A crank in a small gripper pulls a slider through this short rod, which links two parallel pins 13 mm apart and swings about 60 degrees on one of them. Both pins are smooth brass, 4.5 mm across, with 5.4 mm of free length; at the crank end a fixed plate passes 5.4 mm from the pin's centre, and at the slider's end a wall of the slider stands 4.7 mm from the pin's centre. The pull reaches 214 N when the gripper jams, the place is dry and indoors, and 200 rods a year are wanted.

With 214 N on a part this small, the section beside the eyes decides. I make the rod 5 mm thick, which leaves 0.2 mm on each side between the shoulders, and round its ends at 4.4 mm, which clears the fixed plate by 1 mm and the slider's wall by 0.3 mm.

Each eye is 4.6 mm, so there are two walls of 2.1 mm beside it: 214 / (2 x 2.1 x 5) = 10 MPa. The chamfers leave 4.4 mm of each eye to bear on its pin, so the pressure there is 214 / (4.5 x 4.4) = 10.8 MPa. Solid PETG stands both, provided that the pull doesn't try to part the layers. So the rod is printed lying flat and completely filled.

The sides run straight from eye to eye, as a waist would save almost nothing on 13 mm. Both eyes are drilled to size after printing, and small chamfers let the pins in.

The model, in CadQuery:

```python
"""Connecting rod. It lies flat, with one eye at the origin and the other along x."""

import cadquery as cq

CONROD_L = 13
CONROD_R = 4.4
CONROD_T = 5
CONROD_HOLE = 4.6
CONROD_LEAD = 0.3

result = (
    cq.Workplane("XY")
    .center(CONROD_L / 2, 0)
    .slot2D(CONROD_L + 2 * CONROD_R, 2 * CONROD_R)
    .extrude(CONROD_T)
    .pushPoints([(-CONROD_L / 2, 0), (CONROD_L / 2, 0)])
    .circle(CONROD_HOLE / 2)
    .cutThruAll()
    .edges("%CIRCLE")
    .edges(cq.selectors.RadiusNthSelector(0))
    .chamfer(CONROD_LEAD)
)
```
